- A safety switch stands behind a hoist's column. This part carries a small contact pad from the lifting beam out to it, so that the switch trips if the beam rises too far.
- Datum: the beam's top face and its centreline. The beam is a stainless tube, 40 mm wide.
- The pad covers 40 × 20 mm, and its middle lies 157 mm behind the centreline.
- Across the hoist, the part must pass through a 68 mm gap between a hanger plate and the column.
- With the beam on its bottom buffers, a drip tray begins 170 mm behind the centreline, 7 mm below the level of the beam's top.
- Switch force: about 20 N downward on the pad.
- Wet air above the tanks; 40 a year.

The tray decides the shape. A bracket on the beam's side or underside would end within 3 mm of its edge at the bottom of the stroke. A straight flat bar laid on the beam's top stays 7 mm above the tray and needs no bend.

It is 40 mm wide, the same as the pad, which leaves 28 mm of the gap free. It is 172 mm long: it starts on the beam's centreline, laps 20 mm onto the beam for its weld, and ends 5 mm beyond the pad.

At 8 mm thickness the free length is stiff enough for a repeatable switching height. With 20 N at the pad's far edge, about 147 mm from the beam, the tip gives by less than 0.1 mm and the stress is about 7 MPa.

Stainless 304 flat welds to the stainless beam and needs no paint above the tanks. The part is simply sawn to length.

The model, in FreeCAD:

```python
"""Overtravel striker. Laps onto the beam's top, and so stays above the tray at the bottom of the stroke.

z = 0 is the beam's top face; y points backward from the bar's middle, which lies 86 mm behind the beam's centreline.
"""

import FreeCAD as App
import Part
from FreeCAD import Vector

STRIKER = (40, 172, 8)

size = STRIKER

piece = Part.makeBox(*size, Vector(-size[0] / 2, -size[1] / 2, 0))

result = piece
Part.show(result)
```
